- Holds a quadcopter's battery, boards and plugs as one wired core.
- Datum: frame's front face on the body axis; (ahead, toward the far side, up) in mm.
- Four posts end at 48 ahead: M3 at (±12.5, 27) and (±12.5, -24).
- Pack: 34 x 39 x 105 mm, 340 g, from 53 to 158 ahead, underside 28 down; 68 N in a landing. It is strapped in and leaves forward.
- Pack's end stop: two 3 mm square pegs drop into the floor 159.75 ahead, at ±10.7. Two foam pads, 20 x 12 x 4 mm, press on the pack's aft end and top.
- Two 4.5 mm power leads run aft above the pack.
- Arming socket (XT60): 64 ahead, 19 up, mouth 21.6 to the far side.
- Eight-pole contact block: 89 ahead, 24 up; two 3 mm pegs enter beside it at ±8.6, 21.6 up.
- Antenna jack: 79 ahead, 29.6 up.
- Boards, both 33.5 ahead: transmitter, M2 on a 20 mm square, back at -10.8; regulator, M2 on 20 x 35 mm, back at +1, 7.5 down.
- A shell slides over from the front; its mouth, which ends up from 138 to 112 ahead, is 40 x 62 mm, its inside behind that 66.8 mm high.
- The shell's bosses slide past the tray: 8 mm at (±19.5, 10.5) and (±19.5, -16), 4.6 mm at (0, ±32.5), and six on the near side that reach in to -16.8.
- 150 a year.

So many seats at different levels and angles suit powder printing in PA12: one piece, without a mould. A 3 mm bulkhead screws to the posts. From it a floor, 28 mm wide and 1.8 mm thick, reaches forward under the pack. Alone, that floor would bend far too much under 68 N, so two runners below it come within 0.2 mm of the shell and rest on it.

Over the pack a gutter gives each power lead its own 4.7 mm lane, with small nibs to keep it down. The bulkhead is open at the top, so the finished harness is laid in from above.

The arming socket's two solder ends lie in separate chambers, walled off from the other lead, and a block behind the socket passes the plug's push to the bulkhead. One peg enters a round hole and the other a slot, so their spacing may stray. A 2 mm upright web carries a board on each side.

The model, in build123d:

```python
"""Battery tray. x runs aft from the craft's nose tip, y to the far side, z up; the brief's datum lies at x = 248."""

from functools import cache
from build123d import *

AFT, FAR, UP = Vector(1, 0, 0), Vector(0, 1, 0), Vector(0, 0, 1)
FORE, NEAR, DOWN = -AFT, -FAR, -UP
BOTH = (1, -1)
WALL, GAP = 1.6, 0.2
CLEAR = {1.6: 1.8, 2: 2.2, 2.5: 2.7, 3: 3.4}
INSERT_HOLE_L = 5.2
HALF_H = 35
NOSE_L = 132
FRAME_X = 248
NOSE_RIM = 2.4
LIP_T = 1.4
SHELL_SCREW_Y, SHELL_SCREW_Z = 19.5, (10.5, -16)  # the upper bosses pass under the arming socket
MAIN_D = 4.5
POWER_Z = 19
SINK_X = 214.5
SINK_SEAT = -21
PEDESTAL = (12, 24, 4.2)
PAD = (9.6, 21.6, 3)
PAD_POCKET = 0.5
PAD_SQUEEZE = 0.7
VTX_T = 1.2
VTX_SHIELD = 3
VTX_PITCH = 20
VTX_Y = SINK_SEAT + PEDESTAL[2] - PAD_POCKET + PAD[2] - PAD_SQUEEZE + VTX_SHIELD + VTX_T
CRADLE_END = 158
DOCK = (3, 10.2, 5.1)
DOCK_Z = 24
DOCK_GAP = 1
DOCK_X = CRADLE_END + DOCK_GAP
GUIDE_Y = 8.6
GUIDE_Z = 21.6
GUIDE_D = 3
GUIDE_L = 7
GUIDE_SLOT, GUIDE_MOUTH, GUIDE_POST = 0.8, 0.5, (6.5, 12, 24.4)  # the post's length, outer face and top
JACK_X = 169
JACK_TOP = 29.6
JACK_D = 3.6
JACK_L = 6
STANDOFF_Y = 12.5
STANDOFF_Z = (27, -24)
STANDOFF_L = 48
BULKHEAD_T, BULKHEAD_HALF, BULKHEAD_NOTCH, FLOOR_T, FLOOR_HALF, FLOOR_WINDOWS, WEB_Y, WEB_T = 3, 16.5, 8, 1.8, 14, (144, 176), -6, 2
BULKHEAD_X = FRAME_X - STANDOFF_L - BULKHEAD_T
BATTERY_X = 90
BATTERY_L = 105
BATTERY_H = 39
BATTERY_Z = -28
TOP_PLAY = 1.6
FOAM = (20, 12, 4)
FOAM_R = 3
FOAM_SQUEEZE = 1.2
BATTERY_TOP = BATTERY_Z + BATTERY_H
GUTTER_X, GUTTER_T, GUTTER_H, LANE_W = 112, 1, 4.6, MAIN_D + GAP  # carries the main leads over the pack, each in a lane of its own
GUTTER_HALF = GUTTER_T / 2 + LANE_W
NIBS, NIB = (124, 138, 151), (4, 0.5, 0.8)  # x; length, overhang and height
GUTTER_Z = BATTERY_TOP + TOP_PLAY + GUTTER_T
DECK_X, DECK_Z = 166, BATTERY_TOP + FOAM[2] - FOAM_SQUEEZE
TONGUE_X = 85
STOP_X = 86.5
STOP_LEG = (9, 13.5)
STOP_PEG = 3
XT60_L = 16
XT60_W = 15.6
XT60_H = 8
ARMING_X = 184
ARMING_Y = 21.6
DECK_HALF = 15  # the centre shell's bosses pass outside it
REGULATOR_X = SINK_X
REGULATOR_Y = 1
REGULATOR_Z = -7.5
REGULATOR = (27, 42)
REGULATOR_HOLES = (20, 35)


def across(x):
    """The plane across the craft at x; sketches on it are in (y, z)."""
    return Plane.YZ.offset(x)


def beside(y):
    """The plane along the craft at y, facing the near side; sketches on it are in (x, z)."""
    return Plane.XZ.offset(-y)


def facing(at, way):
    return Location(Plane(origin=at, z_dir=way))


def boss(at, way, d, length, mode=Mode.ADD):
    with Locations(facing(at, way)):
        Cylinder(d / 2, length, align=(Align.CENTER, Align.CENTER, Align.MIN), mode=mode)


def bore(at, way, d, depth):
    boss(at, way, d, depth, Mode.SUBTRACT)


def block(xs, ys, zs, mode=Mode.ADD):
    spans = (xs, ys, zs)
    with Locations(tuple(sum(span) / 2 for span in spans)):
        Box(*(abs(b - a) for a, b in spans), mode=mode)


def pocket(xs, ys, zs):
    block(xs, ys, zs, Mode.SUBTRACT)


def insert_holes(seats, d, depth=INSERT_HOLE_L):
    """A hole for a heat-set insert under each seat."""
    with Locations(*seats):
        Cylinder((d + 1) / 2, depth, align=(Align.CENTER, Align.CENTER, Align.MAX), mode=Mode.SUBTRACT)


def countersinks(seats, d, depth):
    """Clearance holes with countersinks for ISO 10642 heads."""
    with Locations(*seats):
        CounterSinkHole(CLEAR[d] / 2, 1.12 * d + 0.01, depth, 90)


def prism(points, ys, mode=Mode.ADD):
    """An outline in (x, z), drawn across the craft between two values of y."""
    with BuildSketch(beside(max(ys))) as outline:
        Polygon(*points, align=None)
    extrude(outline.sketch, amount=max(ys) - min(ys), dir=NEAR, mode=mode)


def square(y, z):
    return [(a * y, b * z) for a in BOTH for b in BOTH]


VTX = Pos(SINK_X, 0, 0) * Location(beside(VTX_Y))
REGULATOR_PLACE = Location(Plane((REGULATOR_X, REGULATOR_Y, REGULATOR_Z), x_dir=FORE, z_dir=FAR))
FOAM_PLACES = [
    Location(Plane((BATTERY_X + BATTERY_L + FOAM[2] - FOAM_SQUEEZE, 0, BATTERY_Z + BATTERY_H / 2), x_dir=FAR, z_dir=FORE)),
    Location(Plane((ARMING_X, 0, DECK_Z), x_dir=AFT, z_dir=DOWN)),
]
STOP_PEGS = [((STOP_X + BATTERY_X) / 2, side * (STOP_LEG[0] + STOP_PEG / 2 + GAP)) for side in BOTH]
STANDOFFS = [(side * STANDOFF_Y, z) for side in BOTH for z in STANDOFF_Z]
TRAY_SCREWS = [facing((BULKHEAD_X, y, z), FORE) for y, z in STANDOFFS]
SHELL_SCREWS = [(side * SHELL_SCREW_Y, z) for side in BOTH for z in SHELL_SCREW_Z]
VTX_SEATS = [VTX * Pos(x, y) for x, y in square(VTX_PITCH / 2, VTX_PITCH / 2)]
REGULATOR_SEATS = [REGULATOR_PLACE * Pos(x, y) for x, y in square(REGULATOR_HOLES[0] / 2, REGULATOR_HOLES[1] / 2)]


def guide_form(slot):
    """The way of a guide peg, with its lead-in; one of the two is a slot."""
    d = GUIDE_D + GAP
    with BuildPart() as form:
        for x, grow in ((0, 2 * GUIDE_MOUTH), (GUIDE_MOUTH, 0), (GUIDE_L, 0)):
            with BuildSketch(across(x)):
                SlotOverall(d + slot + grow, d + grow) if slot else Circle((d + grow) / 2)
        loft(ruled=True)
    return form.part


@cache
def make_battery_tray():
    """Slim enough for the centre shell to slide over it when all is wired."""
    under, rear, top = BATTERY_Z - FLOOR_T, BULKHEAD_X + BULKHEAD_T, STANDOFF_Z[0] + 4.5
    runner, roof, deck = 2 * GAP + NOSE_RIM + LIP_T - HALF_H, GUTTER_Z - GUTTER_T, POWER_Z - XT60_H / 2
    wall, post, keel = GUTTER_HALF + GUTTER_T, BULKHEAD_NOTCH + WALL, WALL + GAP - HALF_H
    with BuildPart() as tray:
        with BuildSketch(Plane.XY.offset(under)):  # floor, with a tongue for strap and end stop
            with Locations((TONGUE_X, 0)):
                Rectangle(rear - TONGUE_X, 2 * FLOOR_HALF, align=(Align.MIN, Align.CENTER))
            fillet(vertices().group_by(Axis.X)[0], 2)
            with Locations(*[(x, 0) for x in FLOOR_WINDOWS]):
                RectangleRounded(24, 16, 4, mode=Mode.SUBTRACT)
            with Locations(*STOP_PEGS):
                Rectangle(STOP_PEG + GAP, STOP_PEG + GAP, mode=Mode.SUBTRACT)
        extrude(amount=FLOOR_T)
        for side in BOTH:  # runners, which lie on the shell's lip and, behind it, on its floor
            prism([(GUTTER_X, under), (GUTTER_X + 5, runner), (NOSE_L + 5, runner), (NOSE_L + 11, keel), (rear, keel), (rear, under)], (side * 11, side * 13))
        with BuildSketch(across(BULKHEAD_X)):
            with Locations((0, under)):
                RectangleRounded(2 * BULKHEAD_HALF, top - under, 3, align=(Align.CENTER, Align.MIN))
            with Locations(*SHELL_SCREWS):  # the shell's bosses pass here
                Circle(4.5, mode=Mode.SUBTRACT)
            with Locations((0, deck)):  # the leads are laid in from above
                RectangleRounded(2 * BULKHEAD_NOTCH, top, 2, align=(Align.CENTER, Align.MIN), mode=Mode.SUBTRACT)
        extrude(amount=BULKHEAD_T)
        countersinks(TRAY_SCREWS, 3, BULKHEAD_T + 1)
        with BuildSketch(Plane(FOAM_PLACES[0])):
            RectangleRounded(FOAM[0] + 2 * GAP, FOAM[1] + 2 * GAP, FOAM_R)
        extrude(amount=FOAM[2], mode=Mode.SUBTRACT)
        # gutter and deck over the pack
        prism([(GUTTER_X, GUTTER_Z), (GUTTER_X, GUTTER_Z - 0.6), (GUTTER_X + 3, roof), (DECK_X + 4, roof), (DECK_X + 4, deck), (DECK_X, deck), (DOCK_X, GUTTER_Z)], (-wall, wall))
        block((DECK_X + 4, BULKHEAD_X), (-post, DECK_HALF), (DECK_Z, deck))
        rim, (nib_l, nib_w, nib_h) = GUTTER_Z + GUTTER_H, NIB
        for y in (GUTTER_T / 2 - wall, 0, wall - GUTTER_T / 2):  # two walls and the rib between the lanes
            prism([(GUTTER_X + 2, GUTTER_Z), (DOCK_X, GUTTER_Z), (DOCK_X, rim), (NIBS[0], rim)], (y - GUTTER_T / 2, y + GUTTER_T / 2))
            for x in NIBS:  # nibs that keep the leads down
                block((x, x + nib_l), (max(y - GUTTER_T / 2 - nib_w, -wall), min(y + GUTTER_T / 2 + nib_w, wall)), (rim - nib_h, rim))
        # posts that hold the sprung contacts and take the two guide pegs
        (post_l, post_y, post_z), ledge, under_dock = GUIDE_POST, DOCK[1] / 2 - 0.8, DOCK_Z - DOCK[2] / 2
        for side in BOTH:
            block((DOCK_X, DECK_X + 4), (side * GUTTER_HALF, side * post), (roof, deck))
            block((DOCK_X, DOCK_X + post_l), (side * GUTTER_HALF, side * post_y), (roof, post_z))
            block((DOCK_X, DOCK_X + DOCK[0] + 2), (side * ledge, side * BULKHEAD_NOTCH), (under_dock - 1, DOCK_Z + DOCK[2] / 2))
        pocket((DOCK_X, DOCK_X + DOCK[0]), (-DOCK[1] / 2 - 0.1, DOCK[1] / 2 + 0.1), (under_dock, top))
        block((DOCK_X, BULKHEAD_X), (-post, -BULKHEAD_NOTCH), (DECK_Z, DOCK_Z - 1))
        # seat of the arming socket; each solder cup has a chamber of its own, walled off from the black lead
        half, back, chamber = XT60_W / 2 + 0.1, ARMING_Y - XT60_L, POWER_Z + XT60_H / 2
        for end in BOTH:
            block((ARMING_X + end * half, ARMING_X + end * (half + WALL)), (back, ARMING_Y), (deck, POWER_Z + 2))
        block((ARMING_X - half - WALL, ARMING_X + half + WALL), (GUTTER_T / 2 - 1.2, GUTTER_T / 2), (deck, chamber))
        block((ARMING_X - WALL / 2, ARMING_X + WALL / 2), (0, back), (deck, chamber))
        block((ARMING_X - half - WALL, ARMING_X + half + WALL), (0, back), (deck, deck + WALL))
        block((ARMING_X + half, BULKHEAD_X), (BULKHEAD_NOTCH, DECK_HALF), (DECK_Z, POWER_Z + 2))  # takes the plug's push to the bulkhead
        # post of the video antenna's jack
        block((DOCK_X + DOCK[0], ARMING_X - half), (back, BULKHEAD_NOTCH), (DECK_Z, DOCK_Z + DOCK[2] / 2))
        for side, slot in zip(BOTH, (0, GUIDE_SLOT)):
            add(guide_form(slot).moved(Pos(DOCK_X, side * GUIDE_Y, GUIDE_Z)), mode=Mode.SUBTRACT)
        block((JACK_X - 3, JACK_X + 3), (0, BULKHEAD_NOTCH), (JACK_TOP - JACK_L - 1, JACK_TOP))
        boss((JACK_X, 0, JACK_TOP), DOWN, JACK_D + 2.6, JACK_L + 1)
        bore((JACK_X, 0, JACK_TOP), DOWN, JACK_D + GAP, JACK_L)
        pocket((JACK_X, JACK_X + 4), (-1, 1), (JACK_TOP - JACK_L, JACK_TOP))
        with BuildSketch(beside(WEB_Y + WEB_T)):  # web for video transmitter and regulator board
            with Locations((rear, REGULATOR_Z)):
                Rectangle(REGULATOR_X + REGULATOR[0] / 2 - rear, REGULATOR[1], align=(Align.MIN, Align.CENTER))
            with Locations((SINK_X + 1, 0)):
                Circle(6, mode=Mode.SUBTRACT)
        extrude(amount=WEB_T)
        for seats, height in ((VTX_SEATS, WEB_Y - VTX_Y), (REGULATOR_SEATS, REGULATOR_Y - WEB_Y - WEB_T)):
            with Locations(*seats):
                Cylinder(3, height, align=(Align.CENTER, Align.CENTER, Align.MAX))
        insert_holes(VTX_SEATS + REGULATOR_SEATS, 2, 5.5)
    return tray.part


result = make_battery_tray()
```
